You have the front half of a reception robot's torso cover. Origin on the centreline at the waist; y runs back, z up.

It meets the back half in the plane y = 122. The shoulder shafts, 40 mm flanges at z = 203, leave through the sides at x = ±168. The neck shaft rises in the same plane at x = 0. All three are in place before the cover closes. M4 screws arrive from the back half at x = ±146, z = 40 and x = ±158, z = 296. A frame plate with its top at z = 300 offers M4 threads at x = ±100, y = 48.

The front carries a display with an 80 × 35 × 2 mm window and a 22 mm start key. Each side holds two 8 × 3 mm magnets for a shoulder hood. A 10 mm peg under the head, 27 mm from the neck axis, swings 95° each way from straight ahead and must pass. Five a year.

Because the seam lies on the shaft axes, each half has half of every shaft opening. The shoulder openings are 46 mm, 3 mm clear all round, and the cover closes over finished arms. The shell is sintered PA12, 3 mm thick, painted white; no mould would pay for five.

A 1.5 mm lip reaches 5 mm into the back half. Its 0.6 mm of play allows for two large prints that shrink unequally. Four 15 mm bosses hold M4 metal inserts, since threads in nylon would wear with each opening. These only close the seam. The weight hangs from two bosses that come down from the top and stand on the frame plate with 5 mm floors.

The window lies in a thickened frame, with pillars behind for the display. The magnets sit under shallow conical dimples that locate the hoods. A curved slot, 13 mm wide, runs round the neck for the peg. It breaks into the neck's 46 mm hole, so in this half the two make one half-round opening of 33.5 mm radius. At 95° the peg has crossed the seam, so the slot's ends lie in the back half.

The part in CadQuery (millimetres):

```python
"""Chest front."""

import math
import cadquery as cq

SIDES = (-1, 1)
FAR = 700  # larger than any piece that it trims


def grid(dx, dy):
    """Four points, dx by dy apart."""
    return [(i * dx / 2, j * dy / 2) for i in SIDES for j in SIDES]


CLEAR = {2.2: 2.6, 2.9: 3.4, 3: 3.4, 4: 4.5, 5: 5.5, 6: 6.6}  # clearance holes, ISO 273
PILOT = {2.2: 1.7, 2.9: 2.3}  # holes for thread-forming screws in nylon
INSERT = {3: (4, 4), 4: (5, 6)}  # heat-set inserts: hole, length
BOSS_D = 8
PLAY = 0.3  # between printed pieces
MAGNET_D, MAGNET_T = 8, 3
WALL = 3
BAR = 20
WAIST_Z = 1012
JOINT_PLATE_T = 5
HUB_TOP = 44
JOINT_HOLE = 46  # in the shells
SHOULDER_Y = 122
SHOULDER_Z = 1215
ARM_WALL = 2
CHEST_ROWS, CHEST_BACK, CHEST_R = [(0, 150, -45), (148, 168, -62), (328, 168, -8)], 210, 5
CHEST_H, CHEST_X = CHEST_ROWS[-1][:2]
CHEST_FOOT, CHEST_LAP, CHEST_LAP_PLAY = 10, 5, 0.6
COLLAR, COLLAR_Y, COLLAR_H, COLLAR_R = (96, 100), 134, 13, 12
HOOD_FIXES = [(20, 264), (80, 296), (182, 264)]  # y, height: a hood hangs on three magnets, and lets go before it can crush a finger against the rising arm
HOOD_CONE, HOOD_CONE_H = (14, 12), 1  # each magnet lies in a 45 degree cone, which locates the hood and lifts it off when it is pushed
WINDOW, WINDOW_T, WINDOW_X, WINDOW_Z = (80, 35), 2, -110, 109
DISPLAY_GLASS = (56, 20)
DISPLAY_PITCH = (62, 34)
DISPLAY_SINK = 9
BUTTON_X = 114
BUTTON_Z = 180
PANEL_HOLE = 22.3
CHEST_JOINS = [(s * x, z) for s in SIDES for x, z in ((146, 40), (158, 296))]
CHEST_JOIN_D = 15
CHEST_TOP_FIXES = [(s * 100, 48) for s in SIDES]
CHEST_SEAT = 5
HEAD_Z = 1356
PAN_PEG_R = 27
PAN_SLOT = 13
PAN_SLOT_END = 92
POST_TOP = HEAD_Z - HUB_TOP - JOINT_PLATE_T


def rod(plane, diameter, z0, z1, points=((0, 0),)):
    """A cylinder from z0 to z1 at each point of the plane."""
    return (
        cq.Workplane(plane)
        .workplane(offset=z0)
        .pushPoints(list(points))
        .circle(diameter / 2)
        .extrude(z1 - z0)
    )


def block(x, y, z):
    """A box between two values on each axis."""
    return cq.Workplane("XY", origin=(x[0], y[0], z[0])).box(
        x[1] - x[0], y[1] - y[0], z[1] - z[0], centered=False
    )


ALL = (-FAR, FAR)


def chest_section(z, half, front, inset):
    return (
        cq.Sketch()
        .rect(2 * (half - inset), CHEST_BACK - front - 2 * inset)
        .vertices()
        .fillet(max(CHEST_R - inset, 1))
        .moved(cq.Location((0, (front + CHEST_BACK) / 2, z)))
    )


def collar_section(z, inset):
    return (
        cq.Sketch()
        .rect(COLLAR[0] - 2 * inset, COLLAR[1] - 2 * inset)
        .vertices()
        .fillet(COLLAR_R - inset)
        .moved(cq.Location((0, COLLAR_Y, z)))
    )


def chest_body(inset=0):
    sections = [chest_section(*row, inset) for row in CHEST_ROWS]
    body = cq.Workplane("XY").placeSketch(*sections).loft(ruled=True)
    if inset:
        body = body.cut(block(ALL, ALL, (CHEST_H - inset, FAR)))
    else:
        body = (
            body.edges()
            .filter(lambda e: e.Center().z > CHEST_H - 0.01)
            .chamfer(1.5)
            .intersect(block((-FAR, 0), ALL, ALL))
            .mirror("YZ", union=True)
        )
    collar = (
        cq.Workplane("XY")
        .placeSketch(collar_section(CHEST_H - BAR, inset))
        .extrude(BAR + COLLAR_H - inset)
    )
    return body.union(collar)


def on_chest(x, z):
    """The plane on the chest's front; z points out of it and y up along it."""
    (z0, _, y0), (z1, _, y1) = CHEST_ROWS[:2] if z < CHEST_ROWS[1][0] else CHEST_ROWS[1:]
    return cq.Plane(
        origin=(x, y0 + (y1 - y0) * (z - z0) / (z1 - z0), z),
        xDir=(1, 0, 0),
        normal=(0, z0 - z1, y1 - y0),
    )


WINDOW_PLACE = on_chest(WINDOW_X, WINDOW_Z)
BUTTON_PLACE = on_chest(BUTTON_X, BUTTON_Z)
CHEST_JOIN_PLACE = cq.Plane(origin=(0, SHOULDER_Y, 0), xDir=(-1, 0, 0), normal=(0, 1, 0))
PLATE_TOP = POST_TOP + JOINT_PLATE_T - WAIST_Z
MAGNET_Z = -HOOD_CONE_H - MAGNET_T


def hood_seats(body):
    """Dimples in the front half of the chest, with a magnet's pocket in the floor of each."""
    cone = cq.Solid.makeCone(
        HOOD_CONE[1] / 2, HOOD_CONE[0] / 2, HOOD_CONE_H, pnt=cq.Vector(0, 0, -HOOD_CONE_H)
    )
    for s in SIDES:
        side = cq.Plane(origin=(s * CHEST_X, 0, 0), xDir=(0, s, 0), normal=(s, 0, 0))
        points = [(s * y, z) for y, z in HOOD_FIXES if y < SHOULDER_Y]
        cones = cq.Workplane(side).pushPoints(points).eachpoint(lambda at: cone.moved(at), True)
        body = (
            body.union(rod(side, HOOD_CONE[1], MAGNET_Z - ARM_WALL, -HOOD_CONE_H, points))
            .cut(cones)
            .cut(rod(side, MAGNET_D + 0.2, MAGNET_Z, MAGNET_Z + MAGNET_T, points))
        )
    return body


def pan_slot():
    """The way of the head's stop peg."""

    def polar(radius, angle):
        a = math.radians(angle)
        return (radius * math.cos(a), radius * math.sin(a))

    inner, outer = PAN_PEG_R - PAN_SLOT / 2, PAN_PEG_R + PAN_SLOT / 2
    start, end = -90 - PAN_SLOT_END, -90 + PAN_SLOT_END
    return (
        cq.Workplane("XY", origin=(0, SHOULDER_Y, CHEST_H))
        .moveTo(*polar(outer, end))
        .threePointArc(polar(outer, -90), polar(outer, start))
        .tangentArcPoint(polar(inner, start), relative=False)
        .threePointArc(polar(inner, -90), polar(inner, end))
        .tangentArcPoint(polar(outer, end), relative=False)
        .close()
        .extrude(FAR)
    )


def chest_skin():
    foot = cq.Workplane("XY").placeSketch(chest_section(*CHEST_ROWS[0], 1)).extrude(WALL)
    opening = cq.Workplane("XY").placeSketch(chest_section(*CHEST_ROWS[0], CHEST_FOOT)).extrude(WALL)
    return chest_body().cut(chest_body(WALL)).union(foot).cut(opening)


def make_chest_front():
    root = chest_body(WALL - 1).intersect(block(ALL, (SHOULDER_Y - CHEST_LAP, SHOULDER_Y), ALL))
    # a lip that slips inside the back half
    lap = (
        chest_body(WALL + CHEST_LAP_PLAY)
        .intersect(block(ALL, (SHOULDER_Y - CHEST_LAP, SHOULDER_Y + CHEST_LAP), ALL))
        .union(root)
        .cut(chest_body(WALL + CHEST_LAP_PLAY + 1.5))
        .cut(block(ALL, ALL, (-1, 2 * WALL)))
        .cut(rod(CHEST_JOIN_PLACE, CHEST_JOIN_D + 2, 0, BAR, CHEST_JOINS))
    )
    front = chest_skin().intersect(block(ALL, (-FAR, SHOULDER_Y), ALL)).union(lap)

    # shaft holes
    front = (
        front.cut(rod("YZ", JOINT_HOLE, -FAR, FAR, [(SHOULDER_Y, SHOULDER_Z - WAIST_Z)]))
        .cut(rod("XY", JOINT_HOLE, CHEST_H - BAR, FAR, [(0, SHOULDER_Y)]))
        .cut(pan_slot())
    )

    front = (
        front.union(rod(CHEST_JOIN_PLACE, CHEST_JOIN_D, -BAR, 0, CHEST_JOINS))
        .cut(rod(CHEST_JOIN_PLACE, INSERT[4][0], -INSERT[4][1] - 3, 0, CHEST_JOINS))
        .union(rod("XY", CHEST_JOIN_D, PLATE_TOP, CHEST_H - 1, CHEST_TOP_FIXES))
        .cut(rod("XY", BOSS_D + 1, PLATE_TOP + CHEST_SEAT, CHEST_H, CHEST_TOP_FIXES))
        .cut(rod("XY", CLEAR[4], PLATE_TOP, CHEST_H, CHEST_TOP_FIXES))
    )
    front = hood_seats(front)
    front = front.cut(rod(BUTTON_PLACE, PANEL_HOLE, -2 * WALL, 1))

    # window and display
    display = grid(*DISPLAY_PITCH)
    frame = (
        cq.Workplane(WINDOW_PLACE)
        .workplane(offset=-1 - WALL)
        .rect(WINDOW[0] + 2 * WALL, WINDOW[1] + 2 * WALL)
        .extrude(WALL)
    )
    pane = cq.Workplane(WINDOW_PLACE).box(WINDOW[0] + PLAY, WINDOW[1] + PLAY, 2 * WINDOW_T)
    glass = cq.Workplane(WINDOW_PLACE).box(DISPLAY_GLASS[0] + 1, DISPLAY_GLASS[1] + 1, 2 * DISPLAY_SINK)
    return (
        front.union(frame)
        .union(rod(WINDOW_PLACE, 6, -DISPLAY_SINK, -1, display))
        .cut(rod(WINDOW_PLACE, PILOT[2.2], -DISPLAY_SINK, -WALL - 0.5, display))
        .cut(pane)
        .cut(glass)
    )


result = make_chest_front()
```
